This is the upper shell of the right wing of a 1.6 kg flying wing, 1,500 a year. Places are in mm outboard of the centre line / aft of the nose tip, on the chord plane. The wing starts at a joint face, which begins at 99/111 and closes in 6.5° going aft, and ends at 530 with a 90 mm chord; it is about 28 mm thick at 210 and 12 mm at the tip. A lower panel closes it. Bonded inside are sleeves of 11 mm at 300 aft and 7 mm at 385 aft, a 6 mm spar from 108/201 to 524/467, ribs, a 14 mm wide lock strip at 264 aft, a tip fitting and, in the joint face at 352 aft, a wing plug 10 mm wide and 6 mm high, whose lead runs out to the servo. The elevon's hinge line starts at 210/415, swept 14°, with three eyes 6 mm wide. A 34 × 37 mm servo bay is centred at 261/342. Lift reaches 40 N, and thumbs press with 50 N.

The spar and sleeves carry the 40 N of lift, so the shell has to hold the wing's shape, bed the tubes and bear handling. Moulded foam does this at little mass, and dents where a thin hard skin would crack.

The shell includes the whole leading edge. The lower panel starts 8 mm behind it, so no glue line meets the air at the nose. Over the hollows the foam is about 5.5 mm thick. Foam ribs 5 mm wide divide them into bays of less than 30 mm, so a thumb always presses near a rib. Beyond 416 mm the wing is solid; two such walls would leave a hollow of only about 6 mm there.

Half-round beds take spar and sleeves with 0.05 mm all round for glue, and flat ones the lock strip and hinge eyes. The rear face stands 2.9 mm ahead of the hinge line. Around the servo bay a recess 1 mm deep takes a flush cover. Shallow grooves mark the upper skin.

The model, in FreeCAD:

```python
"""Right wing shell."""

import math
import FreeCAD as App
import Part
from FreeCAD import Vector

PLY = 2  # birch plywood
SHEET = 1.52
PANEL = 1  # flush plastic covers
FOAM_DRAFT = 2
GLUE = 0.1  # bond line
SPAN = 1100
TIP_X = 530
LEADING = [(-24, 47), (0, 38), (24, 47), (48, 66), (99, 111), (160, 162), (222, 208), (TIP_X, 438)]
TRAILING = [(0, 500), (28, 500), (40, 493), (60, 482), (90, 470), (130, 461), (170, 459), (210, 463), (250, 471), (TIP_X, 528)]
THICKNESS = [(-50, 42), (0, 44), (50, 42), (90, 37), (210, 27), (TIP_X, 11)]
WASHOUT = [(0, 0), (160, 0), (TIP_X, 2)]  # degrees
CAMBER, REFLEX_AT, TWIST_AT = 0.011, 0.8, 0.45  # shares of the chord
TRAILING_T = 3  # the thinnest edge that foam fills
WING_WALL = 5.5
SEAM = 0.6  # gap at wing joints and hatch
ROOT_AT, ROOT_TOE = (99, 111), 6.5  # the wing joint starts at the leading edge and closes in going aft
LINE_W, LINE_DEEP = 1, 0.6  # panel lines
SPAR_FROM, SPAR_SWEEP = (98, 195), 32.6
CHORD_LINES_X = (158, 252, 420, 492)
TWIN_LINE_X, TAIL_LINE_FROM, TAB_LINES_X, TAB_LINE_L = 486, (114, 432), (446, 458), 12
MAIN_Y, MAIN_D, MAIN_HALF = 300, 10, 235  # carbon joiner 10 x 8
REAR_Y, REAR_D, REAR_HALF = 385, 6, 105  # carbon joiner 6 x 4; it is short, and enters when the main one already guides the wing
SLEEVE_WALL = 0.45
JOINER_PLAY = 0.1
SPAR_D, SPAR_X = 6, (108, 524)  # carbon tube 6 x 4; it ends in the tip fitting
ROOT_RIB_Y = (176, 406)
SPAR_RIB_X, SPAR_RIB_Y = 226, (258, 318)
RIB_COVER = 4  # foam left over a rib's edge
FOAM_RIBS_X, FOAM_RIB_T = (94, 126, 158, 190, 258, 290, 322, 354, 386), 5  # no bay is wider than 30, so a thumb always presses beside a rib
LOCK_Y = 264
LOCK_X = 52
LOCK_W = 14
TONGUE_L = 78
PLUG_Y = 352
PLUG_SIZE = (12, 10, 6)
PLUG_GAP = 1.4
LEAD_WAY = 5
PANEL_EDGE, PANEL_BACK_Y, WING_BAY_EDGE = 8, 420, (20, 8, 17, 416)  # solid foam at leading edge, root, hinge, and from this x on
ELEVON_X, HINGE_Y, HINGE_Z, HINGE_SWEEP = 210, 415, 1.5, 14
ELEVON_LIP = 1.5
HINGE_GAP = 1.4
HINGES_W = (22, 156, 290)
EYE_W = 6
EYE_TAIL = 18
SERVO_U, SERVO_W = -78, 32  # the servo's shaft lies ahead of the hinge line and along it
SERVO_CASE, SERVO_UP, SERVO_SHAFT_AT = (22.8, 12, 22.7), 6.8, 6.1  # 12 mm wing servo
SERVO_BAY, SERVO_COVER = (37, 34), (42, 39)
CONNECTOR_WAY = (13, 7, 34)
TIP_SCREWS_Y = (453, 481)
TIP_SCREW_Z = 0
TIP_TONGUE = (42, 26, 2)
TIP_CHEEK = 2.4  # two of them straddle the spar
SERVO_MID = SERVO_SHAFT_AT - SERVO_CASE[0] / 2


def tan(degrees):
    return math.tan(math.radians(degrees))


def cos(degrees):
    return math.cos(math.radians(degrees))


def upright(origin, turn):
    """An upright plane with u aft, v up and w outboard, turned about z."""
    c, s = math.cos(math.radians(turn)), math.sin(math.radians(turn))
    return App.Placement(Vector(*origin), App.Rotation(Vector(-s, c, 0), Vector(0, 0, 1), Vector(c, s, 0), "ZXY"))


def flat(x, y, turn=0, z=0):
    """A level plane, turned about z."""
    return App.Placement(Vector(x, y, z), App.Rotation(Vector(0, 0, 1), turn))


ROOT = upright((*ROOT_AT, 0), ROOT_TOE)
HINGE = upright((ELEVON_X, HINGE_Y, HINGE_Z), HINGE_SWEEP)
HINGE_PLAN = flat(ELEVON_X, HINGE_Y, HINGE_SWEEP)  # x along the hinge, y aft of it
SPAR = upright((*SPAR_FROM, 0), SPAR_SWEEP)
SERVO_CENTRE = HINGE.multVec(Vector(SERVO_U + SERVO_MID, -HINGE_Z, SERVO_W))


def curve(rows, at):
    """The value at a place on a smooth curve through rows of (place, value), which never overshoots them."""
    steps = [b[0] - a[0] for a, b in zip(rows, rows[1:])]
    rates = [(b[1] - a[1]) / h for a, b, h in zip(rows, rows[1:], steps)]
    slopes = [rates[0], *(2 * p * q / (p + q) if p * q > 0 else 0 for p, q in zip(rates, rates[1:])), rates[-1]]
    k = min(max(sum(r[0] <= at for r in rows) - 1, 0), len(steps) - 1)
    t, h = (at - rows[k][0]) / steps[k], steps[k]
    return (1 + 2 * t) * (1 - t) ** 2 * rows[k][1] + t * (1 - t) ** 2 * h * slopes[k] + t * t * (3 - 2 * t) * rows[k + 1][1] + t * t * (t - 1) * h * slopes[k + 1]


def spaced(first, last, count):
    return [first + (last - first) * k / (count - 1) for k in range(count)]


def crowded(first, last, count):
    """Stations that lie closer toward both ends."""
    return [first + (last - first) * (0.03 * s + 0.97 * math.sin(s * math.pi / 2) ** 2) for s in spaced(0, 1, count)]


def root_x(y):
    return ROOT_AT[0] - (y - ROOT_AT[1]) * tan(ROOT_TOE)


def root_u(y):
    return (y - ROOT_AT[1]) / cos(ROOT_TOE)


def hinge_y(x):
    return HINGE_Y + (x - ELEVON_X) * tan(HINGE_SWEEP)


def spar_y(x):
    return SPAR_FROM[1] + (x - SPAR_FROM[0]) * tan(SPAR_SWEEP)


def foil(x, y, side):
    """Height of the reflexed wing section above (side 1) or below (side -1) the chord plane."""
    nose = curve(LEADING, abs(x))
    chord = curve(TRAILING, abs(x)) - nose
    s = min(max((y - nose) / chord, 0), 1)
    half = 5 * curve(THICKNESS, abs(x)) * (0.2969 * s**0.5 - 0.126 * s - 0.3516 * s**2 + 0.2843 * s**3 - 0.1036 * s**4) + TRAILING_T / 2 * s  # NACA four-digit thickness
    camber = CAMBER * chord * 9 * s * (1 - s) * (REFLEX_AT - s)
    twist = math.radians(curve(WASHOUT, abs(x))) * (s - TWIST_AT) * chord
    return camber + twist + side * half


def on_skin(at, size, turn=0):
    """The plane in which a flat cover of that size lies flush with the upper skin."""
    turned = App.Rotation(Vector(0, 0, 1), turn)
    a, b = turned.multVec(Vector(size[0] / 3, 0, 0)), turned.multVec(Vector(0, size[1] / 3, 0))
    lift = lambda step: Vector(at.x + step.x, at.y + step.y, foil(at.x + step.x, at.y + step.y, 1))
    fore, aft, left, right = lift(b * -1), lift(b), lift(a * -1), lift(a)
    across, along = right - left, aft - fore
    return App.Placement((fore + aft + left + right) * 0.25, App.Rotation(across, along, across.cross(along), "ZXY"))


def spline(points):
    through = Part.BSplineCurve()
    through.interpolate(Points=points, Parameters=[float(k) for k in range(len(points))])
    return through.toShape()


def loft(sections):
    return Part.makeLoft(sections, True, False, False, 8)


def polygon(points):
    return Part.Face(Part.makePolygon([Vector(*p) for p in [*points, points[0]]]))


def rectangle(length, width, plane):
    return Part.makePlane(length, width, Vector(-length / 2, -width / 2, 0)).transformed(plane.toMatrix())


def block(length, width, low, high, plane):
    """A box centred on the plane's origin, from low to high over the plane."""
    return Part.makeBox(length, width, high - low, Vector(-length / 2, -width / 2, low)).transformed(plane.toMatrix())


def slab(outline, half, plane):
    """An outline made solid by half to each side of the plane."""
    return outline.translated(Vector(0, 0, -half)).extrude(Vector(0, 0, 2 * half)).transformed(plane.toMatrix())


def rod(plane, d, low, high):
    """A round bar square to an upright plane, with its seam underneath."""
    bar = Part.makeCylinder(d / 2, high - low, Vector(0, 0, low))
    return bar.rotated(Vector(0, 0, 0), Vector(0, 0, 1), -90).transformed(plane.toMatrix())


def wing_section(x):
    nose, tail = curve(LEADING, x), curve(TRAILING, x)
    run = [nose + (tail - nose) * (1 - math.cos(t)) for t in spaced(0, math.pi / 2, 13)]
    upper, lower = ([Vector(x, y, foil(x, y, side)) for y in run[1:]] for side in (1, -1))
    points = [*reversed(upper), Vector(x, nose, foil(x, nose, 1)), *lower]
    return Part.Wire([spline(points), Part.makeLine(points[-1], points[0])])


def wing_skin():
    """The left wing with its elevon, from the wing joint to the winglet."""
    wing = loft([wing_section(x) for x in spaced(50, TIP_X, 28)])
    return wing.cut(block(1000, 100, -100, SEAM / 2, ROOT))


def wing_room(wall=WING_WALL, ends=(64, 424)):
    sections = []
    for x in spaced(*ends, 16):
        run = spaced(curve(LEADING, x) + 9, hinge_y(max(x, ELEVON_X)), 12)
        upper, lower = ([Vector(x, y, side * max(side * foil(x, y, side) - wall, 0.5)) for y in run] for side in (1, -1))
        sections.append(Part.Wire([spline(upper), Part.makeLine(upper[-1], lower[-1]), spline(lower[::-1]), Part.makeLine(lower[0], upper[0])]))
    return loft(sections)


def panel_line(start, end, step=9):
    """A V-groove that follows the upper skin from start to end; those along the chord are a little finer."""
    deep = LINE_DEEP * (0.8 if start[0] == end[0] else 1)
    way = Vector(*end) - Vector(*start)
    side = Vector(-way.y, way.x, 0) * (LINE_W / way.Length)
    count = max(round(way.Length / step), 8)
    shares = crowded(0, 1, 2 * count) if start[1] < curve(LEADING, abs(start[0])) + 1 else spaced(0, 1, count)  # closer where it runs round the leading edge
    sections = []
    for s in shares:
        p = Vector(*start) + way * s
        p.z = foil(p.x, p.y, 1)
        bottom, up = p - Vector(0, 0, deep), Vector(0, 0, LINE_DEEP)
        sections.append(Part.makePolygon([bottom, p + side + up, p - side + up, bottom]))
    return loft(sections)


def pocket(outline, start, end):
    """A drafted pocket from height start to end that narrows upward and has the outline at the chord plane."""
    rim = [v.Point for v in outline.OuterWire.OrderedVertexes]
    if sum(a.x * b.y - b.x * a.y for a, b in zip(rim, rim[1:] + rim[:1])) < 0:
        rim.reverse()
    up = Vector(0, 0, 1)
    inward = [up.cross(b - a).normalize() for a, b in zip(rim, rim[1:] + rim[:1])]

    def ring(z):
        return [p + (m + n) * (z * tan(FOAM_DRAFT) / (1 + m.dot(n))) + up * z for p, m, n in zip(rim, inward[-1:] + inward[:-1], inward)]

    low, high = ring(start), ring(end)
    walls = zip(low, low[1:] + low[:1], high[1:] + high[:1], high)
    return Part.Solid(Part.Shell([polygon(points) for points in (low, high, *walls)]))


def sleeve_d(joiner_d):
    return joiner_d + JOINER_PLAY + 2 * SLEEVE_WALL


def rib_outline(x_at, span, u_at, grow=0):
    """A rib between two stations, in arcs that stay under the skin; u aft, v up."""
    edge = lambda side: [Vector(u_at(y) + grow * (k - 2) / 2, foil(x_at(y) + PLY, y, side) - side * (RIB_COVER - grow), 0) for k, y in enumerate(spaced(*span, 5))]
    upper, lower = edge(1), edge(-1)[::-1]
    sides = [
        Part.Arc(*upper[:3]),
        Part.Arc(*upper[2:]),
        Part.LineSegment(upper[-1], lower[0]),
        Part.Arc(*lower[:3]),
        Part.Arc(*lower[2:]),
        Part.LineSegment(lower[-1], upper[0]),
    ]
    return Part.Face(Part.Wire([s.toShape() for s in sides]))


def root_seats(play=GLUE / 2):
    """Where the left wing joint's ribs, sleeves and plugs lie in the foam, on both sides of the joint, with so much room all round."""
    seats = [slab(rib_outline(root_x, ROOT_RIB_Y, root_u, play + GLUE), PLY + play, ROOT)]
    for y, d, half in ((MAIN_Y, MAIN_D, MAIN_HALF), (REAR_Y, REAR_D, REAR_HALF)):
        seats.append(rod(upright((0, y, 0), 0), sleeve_d(d) + 2 * play, 1, half + JOINER_PLAY))
    deep = PLUG_SIZE[2] / 2 + play
    seats.append(block(2 * (PLUG_SIZE[0] + play) + PLUG_GAP, PLUG_SIZE[1] + 2 * play, -deep, deep, flat(root_x(PLUG_Y), PLUG_Y)))
    return seats


SERVO_LEAD = [Vector(root_x(PLUG_Y) + PLUG_GAP / 2 + PLUG_SIZE[0], PLUG_Y, 0), HINGE.multVec(Vector(SERVO_U, -HINGE_Z, SERVO_W + SERVO_UP - SERVO_CASE[2]))]
LEAD_RUN = SERVO_LEAD[0] - SERVO_LEAD[1]
SERVO_WAY = upright(SERVO_LEAD[1], math.degrees(math.atan2(LEAD_RUN.y, LEAD_RUN.x)))  # z toward the root, y up


def cover_plane():
    return on_skin(SERVO_CENTRE, SERVO_COVER[::-1], HINGE_SWEEP)


def spar_w(x):
    return (x - SPAR_FROM[0]) / cos(SPAR_SWEEP)


def spar_rib_outline(grow=0):
    return rib_outline(lambda y: SPAR_RIB_X, SPAR_RIB_Y, lambda y: y - MAIN_Y, grow)


def wing_bays():
    """The hollows between spar web, sleeve webs and foam ribs."""
    nose, root, hinge, last = WING_BAY_EDGE
    edge = [(x, curve(LEADING, x) + nose) for x in (108, 160, 222, last)]
    bays = polygon([*edge, (last, hinge_y(last) - hinge), (ELEVON_X, HINGE_Y - hinge), (root_x(HINGE_Y - hinge) + root, HINGE_Y - hinge)])
    webs = [
        rectangle(SPAN, SPAR_D + 5, flat(*SPAR_FROM, SPAR_SWEEP)),
        rectangle(2 * FOAM_RIBS_X[1], LOCK_W + 2 * FOAM_RIB_T, flat(0, LOCK_Y)),
        rectangle(2 * MAIN_HALF + 30, MAIN_D + 7, flat(0, MAIN_Y)),
        rectangle(2 * FOAM_RIBS_X[1], 2 * (HINGE_Y - REAR_Y) + REAR_D + 7, flat(0, HINGE_Y)),
        *[rectangle(FOAM_RIB_T, 400, flat(x, MAIN_Y)) for x in FOAM_RIBS_X],
        rectangle(PLY + 6, 400, flat(SPAR_RIB_X, MAIN_Y)),
        rectangle(SERVO_COVER[1] + 16, SERVO_COVER[0] + 34, flat(SERVO_CENTRE.x, SERVO_CENTRE.y, HINGE_SWEEP) * flat(4.5, 4)),
    ]
    for web in webs:
        bays = bays.cut(web)
    room = wing_room()
    return [pocket(face, -1, 22).common(room) for face in bays.Faces if face.Area > 300]


def along_spar(middle, half, inboard, outboard=0):
    """A strip of the tip fitting that is swept like the spar, about the place middle on the wing's tip face."""
    return polygon([(TIP_X + w, middle + side * half + w * tan(SPAR_SWEEP)) for side, w in ((-1, -inboard), (1, -inboard), (1, outboard), (-1, outboard))])


def across_spar(half):
    return half / cos(SPAR_SWEEP)


def tip_tongue(grow=0):
    """The part of the tip fitting that lies in the wing: a flat tongue, and a bar as deep as the spar."""
    return [
        slab(along_spar(middle, half + grow, TIP_TONGUE[0] + grow, grow), thick / 2 + grow, flat(0, 0, z=TIP_SCREW_Z))
        for middle, half, thick in (
            (sum(TIP_SCREWS_Y) / 2, TIP_TONGUE[1] / 2, TIP_TONGUE[2]),
            (spar_y(TIP_X), across_spar(SPAR_D / 2 + TIP_CHEEK), SPAR_D),
        )
    ]


def servo_bay():
    floor = -SERVO_CASE[1] / 2 - GLUE
    return block(SERVO_BAY[1], SERVO_BAY[0], floor, floor + 30, flat(SERVO_CENTRE.x, SERVO_CENTRE.y, HINGE_SWEEP))


def fixed_wing():
    """The left wing without its elevon, hollowed, before it is parted into shell and panel."""
    face = ELEVON_LIP + HINGE_GAP
    elevon = polygon([(x, hinge_y(x) - face / cos(HINGE_SWEEP)) for x in (ELEVON_X, SPAN / 2)] + [(SPAN / 2, 560), (ELEVON_X, 560)])
    wing = wing_skin()
    hollows = [
        slab(elevon, 20, flat(0, 0)),
        *wing_bays(),
        *root_seats(),
        rod(SPAR, SPAR_D + GLUE, spar_w(SPAR_X[0]) - 0.5, spar_w(SPAR_X[1]) + 0.5),
        slab(spar_rib_outline(GLUE), PLY / 2 + GLUE / 2, upright((SPAR_RIB_X, MAIN_Y, 0), 0)),
        rod(SERVO_WAY, LEAD_WAY, 0, LEAD_RUN.Length + 2),  # the servo's lead
        block(CONNECTOR_WAY[0], CONNECTOR_WAY[1], -2, CONNECTOR_WAY[2] - 2, SERVO_WAY),
        servo_bay(),
        *tip_tongue(GLUE),
    ]
    for hollow in hollows:
        wing = wing.cut(hollow)
    return wing


def panel_zone():
    """The lower panel's place: under the chord plane, from just behind the leading edge to the hinge."""
    edge = [(x, curve(LEADING, x) + PANEL_EDGE) for x in (60, 99, 160, TIP_X)]
    zone = polygon([*edge, (SPAN / 2, edge[-1][1] + 15), (SPAN / 2, 550), (ELEVON_X + 1, 550), (ELEVON_X + 1, PANEL_BACK_Y), (40, PANEL_BACK_Y)])
    return zone.extrude(Vector(0, 0, -25))


def servo_cover_seat():
    length, width = SERVO_COVER[1] + 0.6, SERVO_COVER[0] + 0.6
    seat = Part.makeBox(length, width, 4, Vector(-length / 2, -width / 2, -PANEL))
    seat = seat.makeFillet(3.3, [e for e in seat.Edges if e.BoundBox.ZLength > 1])
    return seat.transformed(cover_plane().toMatrix())


def make_left_wing_shell():
    inner, servo, middle, outer = CHORD_LINES_X
    nose = lambda x: (x, curve(LEADING, x) + 0.3)
    shell = fixed_wing().cut(panel_zone())
    lock, eye = SHEET + GLUE / 2, 2 * HINGE_Z + GLUE / 2
    shell = shell.cut(block(2 * TONGUE_L - LOCK_W + GLUE, LOCK_W + GLUE, -lock, lock, flat(LOCK_X, LOCK_Y)))  # the tongue is pushed home in it
    for w in HINGES_W:
        shell = shell.cut(block(EYE_W + GLUE, 2 * EYE_TAIL + GLUE, -eye, eye, HINGE_PLAN * flat(w, 0)))
    shell = shell.cut(servo_cover_seat())
    lines = [((84, spar_y(84)), (outer + 1, spar_y(outer + 1))), (nose(inner), (inner, spar_y(inner))), (nose(outer), (outer, spar_y(outer))),
             ((middle, spar_y(middle)), (middle, hinge_y(middle))), ((servo, SERVO_CENTRE.y + 16), (servo, hinge_y(servo))), ((servo, spar_y(servo)), (servo, SERVO_CENTRE.y - 20)),
             ((60, HINGE_Y - 12), (ELEVON_X + 2, HINGE_Y - 3.5)), (nose(TWIN_LINE_X), (TWIN_LINE_X, spar_y(TWIN_LINE_X))),
             (TAIL_LINE_FROM, (TAIL_LINE_FROM[0], curve(TRAILING, TAIL_LINE_FROM[0]) + 1)), *(((x, spar_y(x)), (x, spar_y(x) + TAB_LINE_L)) for x in TAB_LINES_X)]
    for start, end in lines:
        shell = shell.cut(panel_line(start, end))
    return shell.removeSplitter()


piece = make_left_wing_shell()

result = piece.mirror(Vector(0, 0, 0), Vector(1, 0, 0))
Part.show(result)
```
